A gear lever passes out of an oil-filled gearbox through a 32 mm steel ball, which has flats 13 mm above and below its centre and rocks in an iron tower. Design the part that holds a 24 x 3 mm O-ring down on the ball, so that splashed oil stays in and dust stays out. The tower's flat rim lies 9 mm above the ball's centre; it is 56 mm across, with a 32.1 mm bore. The lever is 14 mm thick and leans up to 15.7 degrees from upright. It is worked by hand a few times an hour. One is needed for each of 60 machines a year.

A turned disc, 56 mm across like the rim and 6 mm thick, covers the joint. Free-cutting steel suits it, since it carries only the ring's pressure; blackening is enough under an oily film.

The recess for the ring is 30 mm wide, the ring's own outside diameter, and 2.9 mm deep. This puts the ring's middle 10.4 mm above the ball's centre. Its cord is then 17.0 mm from that centre, where ball and cord need 17.5, so it is squeezed by about 0.5 mm. It touches the ball 52.4 degrees from upright, over a band about 1.1 mm wide. At full lean the edge of the ball's upper flat comes down to 51.4 degrees, only 0.3 mm from the middle of that band, so it runs under the ring and can cut it. The ball's designer is therefore asked to put its flats 13.5 mm from its centre, not 13: their edge then comes down to 48.2 degrees, 1.2 mm from the middle and clear of the band. The cap fits that ball without any change of its own.

The opening is 25 mm. At the cap's top, 15 mm above the centre, the leaning lever reaches 11.5 mm from the axis and clears the edge by 1 mm. The lip that remains above the ring is 2.5 mm wide and 3.1 mm thick.

Four M4 screws stand on a 44 mm circle, midway between the rim's bore and its outside. The ring doesn't seal the flat joint between cap and rim, where oil could creep out, so a film of liquid sealant goes on the rim before the cap is screwed down. It is kept thin and 2 mm back from the bore, so that none is squeezed onto the ball.

The model, in CadQuery:

```python
"""Tower cap. z = 0 is its face on the tower's rim, 9 mm above the ball's centre; BALL_RING_Z counts from that centre."""

import cadquery as cq

CLEARANCE = {3: 3.4, 4: 4.5, 5: 5.5, 6: 6.6, 8: 9, 10: 11, 12: 13.5, 16: 17.5, 20: 22}  # ISO 273, medium
TOWER_TOP, TOWER_RIM, TOWER_CAP_T, TOWER_CAP_CIRCLE = 56, 9, 6, 44
BALL_RING = (24, 3)
BALL_RING_Z = 10.4

inside, cord = BALL_RING
cap = (  # presses an O-ring on the lever's ball; liquid sealant closes its joint with the rim
    cq.Workplane("XY")
    .circle(TOWER_TOP / 2)
    .extrude(TOWER_CAP_T)
    .edges("%CIRCLE")
    .chamfer(0.5)
    .faces("<Z")
    .workplane()
    .cboreHole(inside + 1, inside + 2 * cord, BALL_RING_Z + cord / 2 - TOWER_RIM)
    .faces("<Z")
    .workplane()
    .polarArray(TOWER_CAP_CIRCLE / 2, 45, 360, 4)
    .hole(CLEARANCE[4])
)

result = cap
```
